The end wall of a table football field, with the goal in it. It is also the front of a box that hides a ball catcher. Heights are measured down from the cabinet's rim.

- It fits between side walls 586 mm apart.
- The field is 6 mm thick with its underside at 89 mm, and runs 2.5 mm past the wall's playing face along the full width.
- The catcher's inlet, 162 x 64 mm and centred at 66 mm down, starts 10 mm behind the playing face.
- The box's lid closes it at 20 mm down. At each end a corner block, 15 mm thick and running from 20 to 128 mm down, is glued to its back.
- A 32 mm ball of 17 g strikes it at full shot speed, and must drop once it is through.
- Two per table, 40,000 a year.

With 10 mm between playing face and catcher, I take 9 mm MDF, routed to 586 x 108 mm and painted except where it is glued.

The goal mouth is 160 x 62 mm, just inside the catcher's inlet, so the ball meets no edge on its way in. It leaves 48 mm of height above the field for a 32 mm ball. It also runs 14 mm below the playing surface, so the ball can fall as soon as it is through. Corners of 7 mm radius suit the router.

A groove 6.6 mm wide and 3 mm deep on the playing face traps the field's end and leaves 6 mm of board, 4 at the rebates. On the back, rebates 2 mm deep and 15 mm wide locate the corner blocks for gluing. The board therefore has to be worked from both faces, which I accept because the rebates do away with a gluing jig for the blocks.

The model, in OpenSCAD:

```openscad
// Goal board.

$fn = 96;

WIDTH = 610;
BOARD = 12;
INSIDE = WIDTH - 2 * BOARD;
FIELD_DOWN = 83;
FIELD_T = 6;
FIELD_UNDER = FIELD_DOWN + FIELD_T;
GROOVE_W = 6.6;
GOAL_GROOVE = 3;
GROOVE_DOWN = FIELD_UNDER - GROOVE_W / 2;
BOX_DOWN = 10;
GOAL_T = 9;
CLEAT_T = 15;
REBATE = 2;
BOX_BOTTOM = 128;
WALL_DOWN = BOX_DOWN + BOARD - REBATE;
WALL_H = BOX_BOTTOM - WALL_DOWN;
WALL_MID = (BOX_BOTTOM + WALL_DOWN) / 2;
GOAL_W = 160;
GOAL_H = 62;
GOAL_R = 7;
GOAL_DOWN = 66;
EPS = 0.01;

// A wall of an end box, inner face up, rebated for the cleats.
module box_wall(thickness) {
    difference() {
        translate([-INSIDE / 2, WALL_DOWN, 0])
            cube([INSIDE, WALL_H, thickness]);
        for (s = [-1, 1])
            translate([s * INSIDE / 2, WALL_MID, thickness])
                cube([2 * CLEAT_T, WALL_H + 2 * EPS, 2 * REBATE], center = true);
    }
}

module goal() {
    translate([0, GOAL_DOWN, -EPS])
        linear_extrude(GOAL_T + 2 * EPS)
            offset(r = GOAL_R)
                square([GOAL_W - 2 * GOAL_R, GOAL_H - 2 * GOAL_R], center = true);
}

module groove() {
    translate([0, GROOVE_DOWN, 0])
        cube([INSIDE + 2 * EPS, GROOVE_W, 2 * GOAL_GROOVE], center = true);
}

difference() {
    box_wall(GOAL_T);
    goal();
    groove();
}
```
